Fifty million times a year, a lab worker pushes this single-use piece onto a pipette, draws up to 20 µL of liquid and throws it away. Measured from its end face, the pipette's shaft is a 4.8 mm cylinder for 7 mm, with an R0.3 edge; a sleeve of 5.1 mm bore and 6 mm outside slides down flush with that face to eject the piece. It must stop at a fixed depth under a 10 N push, seal at 0.1 bar and come off with under 7 N at a friction of 0.2.

While it is pushed on, it hangs in a 4.6 mm tray hole with 36 mm of room below the tray's top face. The last 20 mm may be 2.5 mm wide at most. Liquid must be visible, with marks at 2 and 10 µL. It meets ethanol, bleach and a 121 °C autoclave. Small bores can be held to a 0.02 mm band, and mass is limited to 0.15 g.

Ejection force sets the socket. A single rounded bead, 4.75 mm in bore, grips the 4.8 mm shaft along one line, and a 0.25 mm wall lets it stretch. I estimate 28 N of squeeze, so 5.6 N of drag, to be tested. Below it a band narrowing to 4.81 mm keeps the shaft straight, and a shoulder 5.8 mm from the mouth stops it. The 5.8 mm rim gives the sleeve a face to push.

Twelve ribs end square 14.1 mm down and stand on the tray, leaving 31.9 mm below. Six run on as gussets, 4.4 mm across, to centre the piece in the hole.

The slim taper holds 1.99 and 9.99 µL up to its two rings. These are steps facing the point, so the mould draws off them.

Clear medical polypropylene survives the autoclave and springs back after the bead is stripped off the core, a 2.8% undercut. Injection moulding makes it in one shot, at 0.13 g.

The model, in build123d:

```python
"""Tip, modelled point up: every _Z is a depth from the mouth at Z = 0, and the shaft's end face stops at STOP_Z."""

from math import isclose, radians, tan
from build123d import *

LENGTH = 46
DRAFT = 0.5
RIM_D, RIM_Z, RIM_BEVEL_Z = 5.8, 0.5, 0.7
SOCKET_D, SOCKET_Z = 5.4, 6  # its wall of 0.25 is the seal's spring
SHAFT_D = 4.8
BEAD_PRESS, BAND_PLAY = 0.05, 0.01  # on the diameter, both bores +0.02/-0; the bead stretches 1.1%
MOUTH_D = 5.3  # with the shaft's round edge, this lead-in catches it 0.55 off centre
BEAD_Z, BEAD_FOOT_Z = 1, 1.5
CREST_W, CREST_H = 0.3, 0.02  # rounded crest of the bead
STOP_Z, STOP_BORE, STOP_R = 5.8, 3.7, 0.1  # shoulder for the shaft's end face
BARREL_D, BARREL_Z = 4.4, 6.4
THROAT_Z = 7.9  # end of the lead-in inside the barrel
SEAT_Z = 14.1  # the rib ends stand on the rack's tray here
NECK_D, NECK_Z, NECK_R = 2.6, 16, 1
WALL = 0.4
RIBS, RIBS_D, RIB_T = 12, 5.3, 0.4
GUSSETS, GUSSET_D, GUSSET_KNEE_Z, GUSSET_ANGLE = 6, 4.4, 15.9, 16
MARK_10_Z, MARK_2_Z = 25.8, 38.3
MARK_10_D = 1.85
MARK_10_BORE, MARK_2_BORE, ORIFICE_D = 1.03, 0.77, 0.35  # these hold 10.0 and 2.0 uL
POINT_WALL = 0.225
MARK_2_D, POINT_D = MARK_2_BORE + 2 * POINT_WALL, ORIFICE_D + 2 * POINT_WALL
MARK_STEP = 0.05  # each graduation ring is a step that faces the point, so it draws freely


def drafted(d, length):
    """Radius of a drafted face, that length nearer the point than where it is d across."""
    return d / 2 - length * tan(radians(DRAFT))


def corner(profile, z):
    """The outermost corner of a half section at depth z."""
    return profile.vertices().filter_by(lambda v: isclose(v.Y, z)).sort_by(Axis.X)[-1]


def blade(*crest):
    """A rib or gusset under the (radius, depth) points of its crest, thinning toward the point."""
    with BuildPart() as part:
        with BuildSketch(Plane.XZ):
            Polygon((0, crest[0][1]), *crest, (0, crest[-1][1]), align=None)
        revolve(axis=Axis.Z)
        with BuildSketch(Plane.YZ):
            Trapezoid(2 * drafted(RIB_T, -SEAT_Z), MARK_10_Z, 90 - DRAFT, align=(Align.CENTER, Align.MIN))
        extrude(amount=-RIM_D, mode=Mode.INTERSECT)
    return part.part


def outer_form():
    """Rim, socket, ribbed barrel, gusseted neck and graduated taper, solid."""
    rib = blade((RIBS_D / 2, SOCKET_Z), (drafted(RIBS_D, SEAT_Z - SOCKET_Z), SEAT_Z))
    knee, root = drafted(GUSSET_D, GUSSET_KNEE_Z - SEAT_Z), MARK_10_D / 2
    gusset = blade((GUSSET_D / 2, SEAT_Z), (knee, GUSSET_KNEE_Z),
                   (root, GUSSET_KNEE_Z + (knee - root) / tan(radians(GUSSET_ANGLE))))
    marks = [point for d, z in ((MARK_10_D, MARK_10_Z), (MARK_2_D, MARK_2_Z))
             for point in ((d / 2 + MARK_STEP, z - MARK_STEP), (d / 2, z))]
    with BuildPart() as form:
        with BuildSketch(Plane.XZ) as profile:
            Polygon((0, 0), (RIM_D / 2, 0), (drafted(RIM_D, RIM_Z), RIM_Z),
                    (SOCKET_D / 2, RIM_BEVEL_Z), (drafted(SOCKET_D, SOCKET_Z - RIM_BEVEL_Z), SOCKET_Z),
                    (BARREL_D / 2, BARREL_Z), (drafted(BARREL_D, SEAT_Z - BARREL_Z), SEAT_Z),
                    (NECK_D / 2, NECK_Z), *marks, (POINT_D / 2, LENGTH), (0, LENGTH), align=None)
            fillet(corner(profile, NECK_Z), NECK_R)
        revolve(axis=Axis.Z)
        with PolarLocations(0, RIBS):
            add(rib)
        with PolarLocations(0, GUSSETS):
            add(gusset)
    return form.part


def bore_form():
    """Lead-in, bead, support band, stop shoulder, air cushion and liquid cone, down to the orifice."""
    crest, band_d = (SHAFT_D - BEAD_PRESS) / 2, SHAFT_D + BAND_PLAY
    with BuildPart() as form:
        with BuildSketch(Plane.XZ) as profile:
            with BuildLine():
                bead = ThreePointArc((crest + CREST_H, BEAD_Z - CREST_W / 2), (crest, BEAD_Z),
                                     (crest + CREST_H, BEAD_Z + CREST_W / 2))
                # The flank blends into the band, so the crest strips over no edge of the core.
                flank = TangentArc(bead @ 1, (drafted(band_d, BEAD_FOOT_Z - STOP_Z), BEAD_FOOT_Z), tangent=bead % 1)
                Polyline(flank @ 1, (band_d / 2, STOP_Z), (STOP_BORE / 2, STOP_Z),
                         *[(drafted(BARREL_D, z - BARREL_Z) - WALL, z) for z in (THROAT_Z, SEAT_Z)],
                         (NECK_D / 2 - WALL, NECK_Z), (MARK_10_BORE / 2, MARK_10_Z), (MARK_2_BORE / 2, MARK_2_Z),
                         (ORIFICE_D / 2, LENGTH), (0, LENGTH), (0, 0), (MOUTH_D / 2, 0), bead @ 0)
            make_face()
            fillet(corner(profile, STOP_Z), STOP_R)
            fillet([corner(profile, SEAT_Z), corner(profile, NECK_Z)], NECK_R)
        revolve(axis=Axis.Z)
    return form.part


outside, bore = outer_form(), bore_form()
with BuildPart() as tip:
    add(outside)
    add(bore, mode=Mode.SUBTRACT)

result = tip.part
```
